The foot takes water from the floor into a valve head that leans 45 degrees. Datum: floor, on the hub's axis; x toward the hose, z up, in mm.

- Skirt: bore 71.2, turns at z 11.6 to 14.1.
- Soft pad: below z 8; its 1.4 thick lip grips under the skirt.
- Head: joint plane square to its leaning axis, through x 12, z 45; chamber 32.8 wide and 49.6 across below its two seats, which lie 23 degrees off that axis and 6.3 from the flapper pin's centre; upper screw boss 7.2 across, reaching 9 below the joint plane; ST3.5 screws from below at (-14.1, 58.5) and (30.2, 26.9).
- Flapper: 24 wide, 26 over its hub, on a 4 mm pin at (50.9, 83.9), 18 N.
- Nose: stands at z 22, 36.2 wide inside; 3.6 eyes at (-10.5, 45.5); ST3.5 screws at x -16, y ±22.
- Two relief flaps: leaves 22 wide, z 14.5 to 30.3, centred at x 1, clipped on walls at y ±14.7.

Flow is 6,000 l/h, suction up to 0.3 bar. Sun, chlorine. 30,000 a year.

Seven neighbours meet here, so one ASA moulding holds their places together; slides core the intake and the room between the cheeks.

- **Hub:** 70 mm across, with a 74 mm lip at z 8 to 9.8 that holds the pad. A 96 mm flange at z 14.5 closes the skirt's groove.
- **Mouth:** 50 x 29.4 mm, about 1,440 mm², so water enters at 1.2 m/s. A port of 18 x 6 mm in each side wall lies behind a relief leaf.
- **Head joint:** a 3.5 mm plate at 45 degrees takes the screws. The upper one sits in a lug far enough out for a driver to pass the flange.
- **Cheeks:** two walls 3 to 4 mm thick rise into the head and carry the pin. Their holes are reamed in line after moulding, 4.05 mm in the near cheek and 3.95 mm in the far one. The pin slips through one and is pressed into the other, so pressing can't draw the cheeks onto the flapper.
- **Nose:** ramped pegs click into its eyes and set it for its screws.

The model, in FreeCAD:

```python
"""Foot."""

import math
import FreeCAD as App
import Part
from FreeCAD import Vector

WALL = 2.2
DRAFT = 1
CORE_DRAFT = 0.6
SLIP = 0.1  # play on each side of a seat that only locates
EASE = 0.3  # lead-in on small bores and pins
LEAN = 45
AXIS_Z = 33
HUB_D = 70
FOOT_Z, BELL_Z = 8, 14.5  # its rim and the roof of the intake over the floor
LIP_D, LIP_H, LIP_LEAD = 74, 1.8, 1.2
FLANGE_D, FLANGE_Z = 96, 14.5
FLANGE_T = 2.5
DECK_L, DECK_W, DECK_Z = 91, 78, 22
DECK_FRONT, DECK_FRONT_R = -41, 150  # cut back under the nose to let a driver by
STAY_T = 1.6
MOUTH_FRONT, MOUTH_REAR, MOUTH_W, MOUTH_R = -19, 31, 29.4, 6
POCKET_R = 2
THROAT_TOP, THROAT_BOTTOM, THROAT_W = -19.8, 20.8, 25.4
JOINT_AT, JOINT_T, JOINT_HALF = 17, 3.5, 28.6
BUTTRESS_X, BUTTRESS_W = 31.5, 20
CHEEK_GAP, CHEEK_EDGE_GAP = 0.15, 0.3
PORT_X, PORT_Z, PORT_L, PORT_H, PORT_R = 1, 25.3, 18, 6, 0.6
PORT_BAR_X = 5.5
PEG_SEAT_D, PEG_CATCH, PEG_RAMP, PEG_BORE, PEG_BORE_L = 7, 0.6, 25, 1.8, 3
FLAP_HOOK_W = 5
FLAP_HOOK_T = 2
FLAP_CATCH = 1.2
SCREW_COLLAR_D = 8.3
SCREW_HOLE_D = 3.9
BOSS_D = 7.2
TOP_SCREW_X, TOP_BOSS_AT, BOTTOM_SCREW_X = -28, 8, 25.7
NOSE_SCREW_X = -16
NOSE_SCREW_Y = 22
PIVOT_AT = 72
SEAT_R = 6.3
SEAT_ANGLE = 23
CHAMBER_HALF, CHAMBER_W = 24.8, 32.8
PIN_HOLE_D = 3.95
PIN_ENTRY_D = 4.05
NOSE_W = 40.6
NOSE_WAY = 37  # the slant on which it is pushed on
EYE_X, EYE_Z, EYE_D = -10.5, 45.5, 3.6
X_DIR, Y_DIR, Z_DIR = Vector(1, 0, 0), Vector(0, 1, 0), Vector(0, 0, 1)
BODY = App.Placement(Vector(0, 0, AXIS_Z), App.Rotation(Y_DIR, LEAN))
BELL_R = HUB_D / 2 - WALL
FLAP_SILL = PORT_Z - PORT_H / 2 - BELL_Z
SOCKET_W = BOSS_D + 2 * EASE
HEAD_BOSSES = [(TOP_SCREW_X, TOP_BOSS_AT), (BOTTOM_SCREW_X, JOINT_AT)]
NOSE_BOSSES = [(NOSE_SCREW_X, side * NOSE_SCREW_Y) for side in (-1, 1)]
FAR = 200


def slope(angle):
    return math.tan(math.radians(angle))


def leaning(shape):
    """A shape drawn about the head's axis, set on its lean."""
    return shape.transformed(BODY.toMatrix())


def upright(x, at):
    """A point of the head's middle plane as x and z over the floor."""
    point = BODY.multVec(Vector(x, 0, at))
    return point.x, point.z


def polygon(points):
    return Part.makePolygon(points + points[:1])


def rectangle(length, width, center):
    x, y = length / 2, width / 2
    return polygon([center + Vector(*corner) for corner in ((-x, -y, 0), (x, -y, 0), (x, y, 0), (-x, y, 0))])


def slot(length, width):
    """The outline of a slot along x."""
    x, r = (length - width) / 2, width / 2
    return Part.Wire([
        Part.LineSegment(Vector(-x, -r, 0), Vector(x, -r, 0)).toShape(),
        Part.Arc(Vector(x, -r, 0), Vector(x + r, 0, 0), Vector(x, r, 0)).toShape(),
        Part.LineSegment(Vector(x, r, 0), Vector(-x, r, 0)).toShape(),
        Part.Arc(Vector(-x, r, 0), Vector(-x - r, 0, 0), Vector(-x, -r, 0)).toShape(),
    ])


def ruled(wires):
    """A solid with straight sides from wire to wire."""
    return Part.makeLoft(wires, True, True)


def drafted(points, half):
    """A clockwise outline of x and z, extruded to both sides with the draft of the cores."""
    corners = [Vector(x, 0, z) for x, z in points]
    inward = [Y_DIR.cross(end - start).normalize() for start, end in zip(corners, corners[1:] + corners[:1])]
    mitres = [(a + b) * (1 / (1 + a.dot(b))) for a, b in zip(inward[-1:] + inward, inward)]
    wires = []
    for y in (-half, 0, half):
        inset = abs(y) * slope(CORE_DRAFT)
        wires.append(polygon([corner + mitre * inset + Vector(0, y, 0) for corner, mitre in zip(corners, mitres)]))
    return ruled(wires)


def pocket(core, corner, height, draft):
    """A pocket that narrows upward; its outline runs around the core at the corner radius."""
    low = core.makeOffset2D(corner)
    high = core.makeOffset2D(corner - height * slope(draft)).translated(Vector(0, 0, height))
    return ruled([low.Wires[0], high.Wires[0]])


def turned(points):
    """A closed outline of radii and heights, revolved."""
    outline = polygon([Vector(radius, 0, height) for radius, height in points])
    return Part.Face(outline).revolve(Vector(0, 0, 0), Z_DIR, 360)


def slab(width, at, draft):
    """All that lies within a width across the cleaner, which narrows upward by the draft."""
    low, high = (width / 2 + (at - z) * slope(draft) for z in (-FAR, FAR))
    outline = polygon([Vector(-FAR, -low, -FAR), Vector(-FAR, low, -FAR), Vector(-FAR, high, FAR), Vector(-FAR, -high, FAR)])
    return Part.Face(outline).extrude(Vector(2 * FAR, 0, 0))


def vee(radius, half, bottom, y):
    """The valve chamber seen from the side: two seats that touch a circle about the pivot."""
    x = radius * math.cos(math.radians(SEAT_ANGLE))
    z = PIVOT_AT + radius * math.sin(math.radians(SEAT_ANGLE))
    knee = z - (half - x) / slope(SEAT_ANGLE)
    foot = half + (knee - bottom) * slope(CORE_DRAFT)
    arc = Part.Arc(Vector(-x, y, z), Vector(0, y, PIVOT_AT + radius), Vector(x, y, z)).toShape()
    rest = [(x, z), (half, knee), (foot, bottom), (-foot, bottom), (-half, knee), (-x, z)]
    return Part.Wire([arc] + Part.makePolygon([Vector(px, y, pz) for px, pz in rest]).Edges)


def flange(length, width, z):
    """An oval flange that thins toward its sides, for the draft of the split mould."""
    x = length / 2 + 5
    plate = drafted([(-x, z), (-x, z + FLANGE_T), (x, z + FLANGE_T), (x, z)], width / 2 + 1)
    center = Vector(0, 0, z - 1)
    if length == width:
        oval = Part.Circle(center, Z_DIR, length / 2)
    else:
        oval = Part.Ellipse(center, length / 2, width / 2)
    return plate.common(Part.Face(Part.Wire(oval.toShape())).extrude(Vector(0, 0, FLANGE_T + 2)))


def foot_hollows():
    """The bell behind the rim, the mouth up to the roof and the joint plate, and the pockets that core the hub."""
    crown = BELL_R - (BELL_Z - FOOT_Z) * slope(DRAFT)
    core = Part.Face(rectangle(MOUTH_REAR - MOUTH_FRONT - 2 * MOUTH_R, MOUTH_W - 2 * MOUTH_R, Vector((MOUTH_FRONT + MOUTH_REAR) / 2, 0, BELL_Z)))
    mouth = pocket(core, MOUTH_R, FAR / 3, CORE_DRAFT)
    mouth = mouth.common(leaning(Part.makeBox(FAR, FAR, FAR, Vector(THROAT_TOP, -FAR / 2, JOINT_AT - JOINT_T - FAR))))
    bell = turned([(0, FOOT_Z), (BELL_R + EASE, FOOT_Z), (BELL_R, FOOT_Z + EASE), (crown, BELL_Z), (0, BELL_Z)])

    disc = Part.Face(Part.Wire(Part.Circle(Vector(0, 0, BELL_Z), Z_DIR, crown - POCKET_R).toShape()))
    beside = Part.makeBox(FAR, FAR, 2, Vector(-FAR / 2, MOUTH_W / 2 + WALL + POCKET_R, BELL_Z - 1))
    front_w = MOUTH_W - 2 * POCKET_R
    ahead = Part.makeBox(FAR, front_w, 2, Vector(MOUTH_FRONT - WALL - POCKET_R - FAR, -front_w / 2, BELL_Z - 1))
    pocket_h = DECK_Z - FLANGE_T - BELL_Z
    side_pocket = pocket(disc.common(beside).Faces[0], POCKET_R, pocket_h, DRAFT)
    front_pocket = pocket(disc.common(ahead).Faces[0], POCKET_R, pocket_h, DRAFT)

    # a slot through the deck under each port, for the relief flap's hook
    way = FLAP_HOOK_T + FLAP_CATCH + 2 * EASE
    hook_w = FLAP_HOOK_W + 2 * (EASE + SLIP)
    lost = 2 * FLAP_SILL * slope(DRAFT)
    y = (MOUTH_W + 2 * WALL + way) / 2
    hook_slot = ruled([
        rectangle(hook_w, way, Vector(PORT_X, y, BELL_Z)),
        rectangle(hook_w - lost, way - lost, Vector(PORT_X, y, BELL_Z + FLAP_SILL)),
    ])
    sides = side_pocket.fuse(hook_slot).removeSplitter()
    return mouth.multiFuse([bell, front_pocket, sides, sides.mirror(Vector(0, 0, 0), Y_DIR)]).removeSplitter()


def foot_throat():
    """The opening in the joint plate and the room between the cheeks."""
    between = slab(THROAT_W, AXIS_Z, -CORE_DRAFT)
    opening = Part.makeBox(THROAT_BOTTOM - THROAT_TOP, CHAMBER_W, JOINT_T, Vector(THROAT_TOP, -CHAMBER_W / 2, JOINT_AT - JOINT_T))
    room = Part.makeBox(2 * BUTTRESS_X, CHAMBER_W, FAR / 2, Vector(-BUTTRESS_X, -CHAMBER_W / 2, JOINT_AT))
    return leaning(opening.fuse(room)).common(between)


def foot_socket():
    """The channel in the lug that takes the head's upper boss."""
    height = JOINT_AT - TOP_BOSS_AT
    gain = 2 * height * slope(DRAFT)
    channel = ruled([
        slot(2 * SOCKET_W, SOCKET_W),
        slot(2 * SOCKET_W + gain, SOCKET_W + gain).translated(Vector(0, 0, height)),
    ])
    return leaning(channel.translated(Vector(TOP_SCREW_X - SOCKET_W / 2, 0, TOP_BOSS_AT)))


def foot_moulding():
    front, roof, under, over = MOUTH_FRONT - WALL, THROAT_TOP - WALL, JOINT_AT - JOINT_T, JOINT_AT + 1
    eave = AXIS_Z + front - roof / math.sin(math.radians(LEAN))
    sides = leaning(slab(CHAMBER_W - 2 * CHEEK_GAP, PIVOT_AT, CORE_DRAFT))
    guard, oval = flange(FLANGE_D, FLANGE_D, FLANGE_Z), flange(DECK_L, DECK_W, DECK_Z - FLANGE_T)
    hollows = [foot_hollows(), foot_throat(), foot_socket()]
    nose_inside, peg_r = NOSE_W / 2 - WALL, EYE_D / 2 - SLIP
    deck = oval.common(Part.makeCylinder(DECK_FRONT_R, DECK_Z, Vector(DECK_FRONT + DECK_FRONT_R, 0, DECK_Z / 2)))

    # hood over the mouth, closed by the plate that the head is screwed to
    ear = [upright(x, at) for x, at in ((roof, under), (-JOINT_HALF, under), (-JOINT_HALF, over), (JOINT_HALF, over))]
    hood = drafted([(front, DECK_Z - 2), (front, eave), *ear, (ear[-1][0], DECK_Z - 2)], CHAMBER_W / 2 + 2)
    # a buttress behind the lower screw
    (x0, z0), (x1, z1) = upright(BOTTOM_SCREW_X, over), upright(BUTTRESS_X, over)
    buttress = drafted([(x0, z0), (x1, z1), (x1, DECK_Z - 2), (x0, DECK_Z - 2)], BUTTRESS_W / 2)
    # lug for the upper screw, far enough out for a driver to pass the flange
    edge, seat = TOP_SCREW_X - SCREW_COLLAR_D / 2 - EASE, TOP_BOSS_AT - JOINT_T
    lug = drafted([upright(x, at) for x, at in ((roof + 1, seat), (edge, seat), (edge, TOP_BOSS_AT), (1 - JOINT_HALF, over), (roof + 1, over))], SOCKET_W / 2 + WALL)
    below = leaning(Part.makeBox(2 * FAR, 2 * FAR, FAR, Vector(-FAR, -FAR, JOINT_AT - FAR)))
    part = hood.fuse(buttress).fuse(lug).removeSplitter().common(below)

    # two cheeks reach up into the head and carry the flapper's pin
    lost = THROAT_W / 2 * slope(CORE_DRAFT)
    wires = []
    for y in (-CHAMBER_W / 2 - 2, 0, CHAMBER_W / 2 + 2):
        inset = abs(y) * slope(CORE_DRAFT)
        wires.append(vee(SEAT_R - CHEEK_EDGE_GAP + lost - inset, CHAMBER_HALF - CHEEK_GAP + lost - inset, JOINT_AT - 1 + inset, y))
    part = part.fuse(leaning(ruled(wires))).common(sides).removeSplitter()

    # hub that the skirt turns on, and the lip for the pad
    hub, lip = HUB_D / 2, LIP_D / 2
    base = turned([(0, FOOT_Z), (lip - LIP_LEAD, FOOT_Z), (lip, FOOT_Z + LIP_LEAD), (lip, FOOT_Z + LIP_H - SLIP), (hub, FOOT_Z + LIP_H), (hub, DECK_Z - 1), (0, DECK_Z - 1)])
    part = part.fuse(base).fuse(guard).fuse(deck).removeSplitter()
    stay = Part.makeBox(STAY_T, DECK_W - 1, DECK_Z - FLANGE_Z - 2, Vector(-STAY_T / 2, -(DECK_W - 1) / 2, FLANGE_Z + 1))
    part = part.fuse(stay).removeSplitter()

    # level seats for the nose's two bosses
    seats = Part.Face(slot(2 * NOSE_SCREW_Y + BOSS_D, BOSS_D)).extrude(Z_DIR)
    seats = seats.rotated(Vector(0, 0, 0), Z_DIR, 90).translated(Vector(NOSE_SCREW_X, 0, DECK_Z - 1))
    part = part.fuse(seats).removeSplitter()

    # pegs, ramped toward the nose, click into its eyes and set it for its screws
    eye = App.Placement(Vector(EYE_X, 0, EYE_Z), App.Rotation(X_DIR, 90) * App.Rotation(Z_DIR, -NOSE_WAY))
    peg_seat_l = 2 * (nose_inside - CHEEK_GAP)
    peg_seat = Part.makeCylinder(PEG_SEAT_D / 2, peg_seat_l, Vector(0, 0, -peg_seat_l / 2))
    ramp = App.Placement(Vector(-peg_r, 0, nose_inside - SLIP), App.Rotation(Y_DIR, -PEG_RAMP))
    under_ramp = Part.makeBox(2 * FAR, 2 * FAR, FAR, Vector(-FAR, -FAR, -FAR)).transformed(ramp.toMatrix())
    peg = Part.makeCylinder(peg_r, nose_inside + PEG_CATCH).common(under_ramp)
    pegs = peg_seat.fuse(peg).fuse(peg.mirror(Vector(0, 0, 0), Z_DIR)).removeSplitter()
    bore_from = nose_inside + PEG_CATCH - PEG_BORE_L
    bore = Part.makeCylinder(PEG_BORE / 2, NOSE_W / 2 - bore_from, Vector(0, 0, bore_from))
    part = part.fuse(pegs.transformed(eye.toMatrix())).removeSplitter()
    for tool in (bore, bore.mirror(Vector(0, 0, 0), Z_DIR)):
        part = part.cut(tool.transformed(eye.toMatrix()))

    for hollow in hollows:
        part = part.cut(hollow)
    part = part.removeSplitter()
    for x, y in NOSE_BOSSES:
        part = part.cut(Part.makeCylinder(SCREW_HOLE_D / 2, 2 * FLANGE_T, Vector(x, y, DECK_Z - FLANGE_T)))

    # relief ports
    ports = Part.makeBox(PORT_L, 2 * CHAMBER_W, PORT_H, Vector(PORT_X - PORT_L / 2, -CHAMBER_W, PORT_Z - PORT_H / 2))
    ports = ports.makeFillet(PORT_R, [e for e in ports.Edges if e.BoundBox.YLength > CHAMBER_W])
    bar = Part.makeBox(STAY_T, 2 * CHAMBER_W + 2, 4 * PORT_H, Vector(PORT_BAR_X - STAY_T / 2, -CHAMBER_W - 1, DECK_Z - 2 * PORT_H))
    return part.cut(ports.cut(bar)).removeSplitter()


def make_foot():
    part = foot_moulding()
    # the head's screws pass through drilled holes
    for x, at in HEAD_BOSSES:
        part = part.cut(leaning(Part.makeCylinder(SCREW_HOLE_D / 2, JOINT_T, Vector(x, 0, at - JOINT_T))))
    # two holes reamed in line: the flapper's pin slips through the near cheek and is pressed into the far one, which leaves the flapper its end play
    pivot = BODY.multVec(Vector(0, 0, PIVOT_AT))
    part = part.cut(Part.makeCylinder(PIN_HOLE_D / 2, FAR, pivot - Vector(0, FAR / 2, 0), Y_DIR))
    part = part.cut(Part.makeCylinder(PIN_ENTRY_D / 2, FAR, pivot, Vector(0, -1, 0)))
    return part.removeSplitter()


result = make_foot()
Part.show(result)
```
